This pin is the axis of a knee hinge in a leg exerciser. Take the middle plane between the hinge's two sides as datum. The calf side has a 10 mm bore from 0.25 to 8 mm, then a recess of 18 mm diameter up to a cover at 12 mm; the pin must turn with this side. A thrust washer 0.5 mm thick fills the gap between the sides. In the thigh side, a plastic bush of 8 mm bore, 7.5 mm long with its flange, ends in a flange face at 9 mm, followed by a circlip for an 8 mm shaft and a second cover at 12 mm. There an angle sensor reaches in with a blade 3.6 mm wide, 1.3 thick and 1.3 long, with ribs that spring against a 1.5 mm slot. When the hinge hits its end stop, 1,760 N loads the pin sideways through the bush. 800 a year are required.

The calf side must drive the sensor without slip, so that end is a press fit: 10.04 mm in the 10 mm bore. A head of 14 x 2.5 mm stops it on the recess floor and stays under the cover.

The journal is 7.95 mm in diameter. At the end stop, 1,760 N acts at the bush's middle, 5.75 mm from the step, and gives 10.1 N m or about 205 MPa. That is about the proof stress of soft 303, so it is allowed for a fault only and needs a load test. I use 303 for its turning and its resistance to rust.

The circlip groove runs from 9.3 to 10.2 mm. The 0.8 mm ring can move out to its far wall, which leaves 0.4 mm of end play beyond the bush. The pin ends at 11.8 mm, just short of the sensor. A slot 1.5 mm wide and 1.2 mm deep across the end takes the blade, whose ribs remove the play.

CAD program (CadQuery, mm):

```python
"""Knee pin."""

import cadquery as cq

RUNNING = 0.05  # taken off each journal that runs in a bush
KNEE_T = 12
KNEE_BORE = 10
KNEE_RECESS = 4
KNEE_JOURNAL = 8
KNEE_PIN_END, KEY_W, KEY_DEPTH = 11.8, 1.5, 1.2  # slot that turns the sensor
CIRCLIPS = {8: (7.6, 0.8), 10: (9.6, 1), 12: (11.5, 1)}  # DIN 471: groove diameter, ring thickness


def turned(profile):
    """A solid about z from its outline (diameter, z), given from one end to the other."""
    return (
        cq.Workplane("XZ")
        .polyline([(0, profile[0][1]), *[(d / 2, z) for d, z in profile], (0, profile[-1][1])])
        .close()
        .revolve(360, (0, 0), (0, 1))
    )


def clip_groove(d, z, way_out=1):
    """Outline of a journal's DIN 471 groove that begins at z."""
    floor, t = CIRCLIPS[d]
    far = z + way_out * (t + 0.1)
    return [(d - RUNNING, z), (floor, z), (floor, far), (d - RUNNING, far)]


KNEE_SEAT = KNEE_T - KNEE_RECESS
KNEE_CLIP = KNEE_SEAT + 1.3
KNEE_PIN = [(14, KNEE_SEAT + 2.5), (14, KNEE_SEAT), (KNEE_BORE + 0.04, KNEE_SEAT), (KNEE_BORE + 0.04, 1), (KNEE_BORE - 0.6, 0.5), (KNEE_JOURNAL - RUNNING, 0.5),
            *clip_groove(KNEE_JOURNAL, -KNEE_CLIP, -1), (KNEE_JOURNAL - RUNNING, 0.4 - KNEE_PIN_END), (KNEE_JOURNAL - 0.8, -KNEE_PIN_END)]

key_slot = (
    cq.Workplane("XY", origin=(0, 0, -KNEE_PIN_END))
    .box(KNEE_JOURNAL, KEY_W, KEY_DEPTH, centered=(True, True, False))
)
pin = turned(KNEE_PIN).cut(key_slot)

result = pin
```
